- Rotating housing of a drone's outrunner motor: it carries the magnets and drives the propeller.
- Datum: motor axis, z = 0 on the mounting face below, which it must not touch.
- Magnet ring, backed with steel: 75.95 mm outside diameter, from z = 5.5 to 19.5, bonded in. It runs 0.4 mm from the stator.
- Windings reach z = 21.6 within a radius of 33.4 mm, and need cooling air.
- Shaft: 10.04 mm seat; its 13 mm head bears down at z = 31.
- Bearing preload: 22 N. A 13.6 mm wave washer round the shaft, 1.7 mm high when free, gives it when squeezed to 1.2 mm between the upper bearing's inner ring, at z = 21.5, and the bell.
- Propeller hub: lies on z = 31, with two M5 screws 12.5 mm either side of the axis.
- Blade bolts: two M5, 24 mm either side of the axis, on a line square to those screws. Their lock nuts hang under the hub to z = 24.8, the bolts' ends to z = 24.
- Load: 83 N of thrust, 2.4 N·m, 5,300 rpm.
- Dust, rain, rinsing.
- 1,800 a year.

With only 0.4 mm between magnets and stator, the magnet seat must run true to the shaft. I turn the bell from 6061 bar and cut both bores in one chucking, which a casting would need anyway.

The 76 mm magnet seat ends in a shoulder at z = 19.5, which sets the ring's height. The wall round it is 1 mm, because the steel ring inside holds the magnets against the spin. The ceiling lies at z = 22.5, 0.9 mm over the windings, under a 2.5 mm web. For the wave washer that is 0.2 mm too low: it is squeezed to 1 mm and presses with about 22 × 0.7 / 0.5 = 31 N, not 22 N. The ceiling must rise to z = 22.7, which leaves a 2.3 mm web and 8.3 mm for the press fit and the threads below.

A 35 mm boss rises to z = 31. It gives the shaft 8.5 mm of press fit in a 10 mm bore, and the M5 threads the same depth. Six 12 mm vents between boss and rim let air through to the windings. Two of them lie square to the M5 threads, where the blade bolts and their nuts dip below the bell's top. The vents and threads are done on the mill.

The part in build123d (millimetres):

```python
"""Motor bell."""

from build123d import *

LEAD_IN = 0.5
BELL_D, BELL_WALL, BELL_Z, BELL_TOP, BELL_WEB = 78, 1, 1, 25, 2.5
BELL_BOSS_D, BELL_BOSS_TOP = 35, 31
BELL_VENTS, BELL_VENT_D, BELL_VENT_R = 6, 12, 25
STATOR_Z = 6
STATOR_H = 13
MAGNET_OVER = 0.5
BEARING_BORE = 10
HUB_SCREW_R = 12.5


def outline(points, plane=Plane.XY):
    """A closed figure through (u, v) points; a third value rounds that corner."""
    turning = sum(a[0] * b[1] - a[1] * b[0] for a, b in zip(points, [*points[1:], points[0]]))
    with BuildSketch(plane) as figure:
        Polygon(*[p[:2] for p in (points if turning > 0 else points[::-1])], align=None)
        for u, v, radius in (p for p in points if len(p) == 3):
            fillet(figure.vertices().sort_by_distance((u, v, 0))[0], radius)
    return figure.sketch


def half_section(points):
    """(radius, height) points, to be revolved about z."""
    return outline(points, Plane.XZ)


BELL_CEILING = BELL_TOP - BELL_WEB
MAGNET_TOP, BELL_BORE = STATOR_Z + STATOR_H + MAGNET_OVER, BELL_D / 2 - BELL_WALL
BELL_OUTSIDE = [(BELL_D / 2, BELL_Z), (BELL_D / 2, BELL_TOP - 1.5), (BELL_D / 2 - 1.5, BELL_TOP), (BELL_BOSS_D / 2, BELL_TOP),
                (BELL_BOSS_D / 2, BELL_BOSS_TOP - LEAD_IN), (BELL_BOSS_D / 2 - LEAD_IN, BELL_BOSS_TOP)]
BELL_INSIDE = [(BELL_BORE + 0.3, BELL_Z), (BELL_BORE, BELL_Z + 0.3), (BELL_BORE, MAGNET_TOP), (BELL_BORE - 1, MAGNET_TOP), (BELL_BORE - 1, BELL_CEILING)]
BELL_HOLE = BEARING_BORE

with BuildPart() as bell:
    revolve(half_section([*BELL_OUTSIDE, (BELL_HOLE / 2, BELL_BOSS_TOP), (BELL_HOLE / 2, BELL_CEILING), *reversed(BELL_INSIDE)]), Axis.Z)
    with PolarLocations(BELL_VENT_R, BELL_VENTS):
        Hole(BELL_VENT_D / 2)
    with GridLocations(0, 2 * HUB_SCREW_R, 1, 2):
        Hole(2.5)  # M5

result = bell.part
```
